Across each end of a welded cart base, this beam joins two side beams, 80 mm wide and 160 mm high, that meet its inner face 875 mm to either side of its middle with their tops level. At one end of the cart a lock plate brings 6.4 kN along the rails and 7 kN up or down at the beam's middle; arms under each beam, 833 mm to either side, pull down with up to 6.1 kN and are propped by other parts against pushes along the rails, and cover sheets are held on its top by M6 screws: at 300 and 850 mm to each side, 15 mm outward of its centreline, and at 80 mm to each side, 23 mm inward. Side skirts stand 1,980 mm apart, the cart works indoors, and 24 beams are needed a year.

Both forces at the middle bend the beam over a 1,750 span. A hollow section 160 x 80 x 6 matches the side beams' height, so the corner joints are plain butts. It sees 29 MPa upright and 40 MPa sideways, 69 MPa together; S355 leaves ample reserve. The arms pull only 42 from the side beams' centrelines and add little.

The 6 wall takes M6 threads directly, so the covers need no nuts or welded bosses. All six holes stay on the flat of the top face, which ends 28 from the centreline. The tube is sawn to 1,950, which leaves 15 to each skirt. Its ends stay open, so it needs no vent for welding.

The model, in build123d:

```python
"""End beam."""

from collections import namedtuple
from build123d import *

ABSORBER_D = 33
SUPPLY_THREAD = 25
SKIRT_TOP_X, SKIRT_TOP_YS = 795, (-850, -300, 300, 850)
COVER_END_X = 757
COVER_END_Y = 80
BEAM = (80, 160, 6)  # wide, high, wall
END_BEAM_X, END_BEAM_L = 780, 1950
PITCH = {6: 1, 8: 1.25, 10: 1.5, 12: 1.75, 16: 2, SUPPLY_THREAD: 1.5, ABSORBER_D: 1.5}  # ISO coarse, but for connectors and shock absorbers
Z = Vector(0, 0, 1)
LOW = (Align.CENTER, Align.CENTER, Align.MIN)
BOTH = (-1, 1)
Holes = namedtuple("Holes", "kind d depth way points")  # kind: "plain", "reamed" or "tapped" right through a wall, or "blind" tapped
END_BEAM_HOLES = [Holes("tapped", 6, BEAM[2], -Z, [(y, END_BEAM_X - SKIRT_TOP_X, BEAM[1] / 2) for y in SKIRT_TOP_YS]
                        + [(s * COVER_END_Y, END_BEAM_X - COVER_END_X, BEAM[1] / 2) for s in BOTH])]


def at(point, z_dir=Z, x_dir=None):
    return Plane(origin=point, z_dir=z_dir, x_dir=x_dir).location


def drill(table):
    """Cuts a table of holes into the part that is being built."""
    for kind, d, depth, way, points in table:
        with Locations(*[at(p, way) for p in points]):
            Cylinder(d / 2, depth, align=LOW, mode=Mode.SUBTRACT)
            if kind == "blind":  # the tap drill goes three pitches deeper
                Cylinder((d - PITCH[d]) / 2, depth + 3 * PITCH[d], align=LOW, mode=Mode.SUBTRACT)


section = BEAM
length = END_BEAM_L
holes = END_BEAM_HOLES

w, h, wall = section
with BuildPart() as part:
    with BuildSketch(Plane.YZ):
        RectangleRounded(w, h, 2 * wall)
        RectangleRounded(w - 2 * wall, h - 2 * wall, wall, mode=Mode.SUBTRACT)
    extrude(amount=length / 2, both=True)
    drill(holes)

result = part.part
```
